A caulking gun needs a trough that carries a sealant cartridge, 47 to 50 mm across, dropped in from above, and ties the gun's rear cup to its front cap. From the back of the cup, on the cartridge's axis, the cup's 52.4 mm bore runs from 2.8 to 15 mm and the cap's equal bore from 219.5 to 230.8 mm; a rivet with a 5.8 mm rolled end comes through the cap's underside at 226 mm, and a folded wire passes 30 mm below the axis from 138 to about 210 mm. The cartridge's thrust pulls the ends apart with up to 1,000 N along the axis, outdoors, and 200,000 pieces a year are needed.

Because the top must stay open, the pull acts off the section's centre and bends it. A half tube of 0.8 mm S355 sheet has its centroid 17 mm below the axis. At 1,000 N its edges see 16 MPa of direct pull plus 79 MPa of bending.

The outside is 52.4 mm across, to fit cup and cap, and the bore is 50.8 mm. The edges stop 1.8 mm below the axis. The opening is then still 50.7 mm wide, and the press tool can withdraw. Running from 3 to 229 mm, the trough laps 12 mm into the cup and 9.5 mm into the cap for spot welds.

Three outward ribs help the thin sheet keep its round shape without taking room from the cartridge. They are 2 mm high at the bottom, clear of the wire, but only about 0.6 mm at the edges, where a deeper step would add bending to the pull. An 8 mm notch clears the rivet. The finish is powder coat.

The model, in CadQuery:

```python
"""Cradle."""

import cadquery as cq

CUP_T = 1.4
CRADLE_T = 0.8
CRADLE_R = 26.2  # bore 50.8 for the standard 10 oz cartridge
CUP_R = CRADLE_R + CUP_T
CRADLE_FROM, CRADLE_TO, CRADLE_EDGE = 3, 229, -1.8
RIB_X, RIB_PITCH, RIB_COUNT, RIB_R, RIB_BLEND = 39, 81, 3, 5, 3
RIB_H, RIB_RISE = 2, 0.6  # the ribs' height at the bottom, and at the edges
EYE_X = 226
NOTCH_W = 8  # room in the cradle for the wire's rivet


def cradle_form(inset, past=0):
    """The cradle's half-round body with its ribs, inset from the outside."""
    form = (
        cq.Workplane("YZ", origin=(CRADLE_FROM - past, 0, 0))
        .circle(CRADLE_R - inset)
        .extrude(CRADLE_TO - CRADLE_FROM + 2 * past)
    )
    for k in range(RIB_COUNT):
        rib = cq.Solid.makeTorus(
            CRADLE_R + RIB_RISE - RIB_R,
            RIB_R - inset,
            cq.Vector(RIB_X + k * RIB_PITCH, 0, RIB_RISE - RIB_H),
            cq.Vector(1, 0, 0),
        )
        form = form.union(cq.Workplane(obj=rib))
    upper = cq.Workplane("XY", origin=(0, 0, CRADLE_EDGE)).box(
        3 * CRADLE_TO, 4 * CUP_R, 2 * CUP_R, centered=(True, True, False)
    )
    return (
        form.cut(upper)
        .edges()
        .filter(lambda e: e.geomType() == "BSPLINE" and e.Length() > RIB_R * 4)
        .fillet(RIB_BLEND + inset)
    )


notch = (
    cq.Workplane("XY")
    .center(EYE_X + NOTCH_W / 2, 0)
    .slot2D(2 * NOTCH_W, NOTCH_W)
    .extrude(-CUP_R)
)

cradle = cradle_form(0).cut(cradle_form(CRADLE_T, past=1)).cut(notch)

result = cradle
```
